One end wall of a cloth slitter, 30 a year. Datum: the anvil roller's axis on the inner face; coordinates are (back, up).

- Anvil: bearing 6002 (32 x 9), fitted from inside, shaft 15. It carries up to 500 N.
- Worm gear motor, 6 kg, on the outer face, its middle 87 out: M6 at (8.1, -41.6), (41.6, 8.1), (-55.3, 1.1), (-21.8, 50.9).
- Knife bar, 25.4, passes at (-66, 104). Its flange bearing is outside, with M6 at (-80, 132) and (-52, 76).
- Guide rollers: bushes of 12 at (-76, -24) and (86, 37).
- Cross bar, which carries everything: M8 at (99, -82) and (99, -38). Tie rod: M5 at (-92, -59).
- Latch for the winding shaft: M8 at (-158, -152).

Rolls of 250 mm are lifted out at the front, round (-244, -136), so keep material there to a minimum.

Every axis in the slitter takes its place from this wall, so I want one flat plate with all holes cut from one datum. It is 12.7 mm 6061: thick enough for a bearing seat with a shoulder, and for M6 threads two diameters deep. The motor's overhang is only 60 N x 0.087 m = 5 N m.

The outline is cut by laser; the holes that carry shafts are then bored and reamed. The anvil's seat is 9 mm deep from the inner face, with a 26 mm hole behind it, so 3.7 mm of shoulder holds the outer ring. The bar passes through a 27 mm hole and touches only its own bearing.

The outline follows the holes. A 48 mm radius surrounds the bar and 36 mm the latch. Between those two the front edge is hollowed, which takes away metal where rolls are handled. Round the latch the plate ends in a nose 72 mm wide.

CAD program (OpenSCAD, mm):

```openscad
// Right side plate.

$fn = 96;
eps = 0.01;

T13 = 12.7;
RING_PRESS = 0.02;
CLEAR_5 = 5.5;
CLEAR_8 = 9;
BEARING_6002 = [15, 32, 9];  // bore, outside diameter, width
SEAT_6002 = [BEARING_6002[1] - RING_PRESS / 2, BEARING_6002[2]];
TIE_Y = -507;
TIE_Z = 1328;
TIE_END_BOLTS = [-22, 22];
BAR = [-672, 1492];
ANVIL = [-606, 1388];
LATCH = [-764, 1236];
GUIDE_ROLLERS = [[-682, 1364], [-520, 1425]];
TIE_ROD = [-698, 1329];
BAR_FLANGE = [[-14, 28], [14, -28]];
MOTOR_ANGLE = 236;

function polar(r, angle, centre = [0, 0]) = centre + r * [cos(angle), sin(angle)];

function moved(spots, by) = [for (p = spots) p + by];

function positive_angle(a) = (a % 360 + 360) % 360;

// The angle at which a string leaves the first circle for the second.
function strand_normal(first, second) =
    let (p = first[0], a = first[1], q = second[0], b = second[1])
    atan2(q[1] - p[1], q[0] - p[0]) - acos((a - b) / norm(q - p));

// The outline of a string round circles [centre, radius], anticlockwise; a negative radius is passed on its other side.
function wrap(wheels) =
    let (
        n = len(wheels),
        normals = [for (i = [0:n - 1]) strand_normal(wheels[i], wheels[(i + 1) % n])]
    )
    [
        for (i = [0:n - 1])
            let (
                start = normals[(i + n - 1) % n],
                way = sign(wheels[i][1]),
                turn = way * positive_angle(way * (normals[i] - start)),
                steps = max(1, ceil($fn * abs(turn) / 360))
            )
            for (k = [0:steps])
                polar(wheels[i][1], start + turn * k / steps, wheels[i][0])
    ];

module lobed_plate(circles, t) {
    linear_extrude(t) polygon(wrap(circles));
}

module through(spots, d, t = T13) {
    for (p = spots)
        translate([p[0], p[1], -eps]) cylinder(d = d, h = t + 2 * eps);
}

function worm_holes(a) = [for (u = [-a, a], v = [a, -1.55 * a]) [u, v]];

module side_plate(nose, r, seats) {
    difference() {
        lobed_plate([
            [nose, r],
            [[TIE_Y, TIE_Z - 38], 18],
            [[-518, 1430], 26],
            [BAR, 48],
            [[-755, 1405], -45]
        ], T13);
        through(seats, 26);
        for (p = seats)
            translate([p[0], p[1], -eps]) cylinder(d = SEAT_6002[0], h = SEAT_6002[1] + eps);
        through([BAR], 27);
        through(moved(BAR_FLANGE, BAR), 6);
        through(GUIDE_ROLLERS, 12);
        through([TIE_ROD], CLEAR_5);
        through([for (v = TIE_END_BOLTS) [TIE_Y, TIE_Z + v]], CLEAR_8);
    }
}

module cheek() {
    difference() {
        translate(-ANVIL)
            difference() {
                side_plate(LATCH, 36, [ANVIL]);
                through([LATCH], CLEAR_8);
            }
        rotate(MOTOR_ANGLE) through(worm_holes(30), 6);
    }
}

cheek();
```
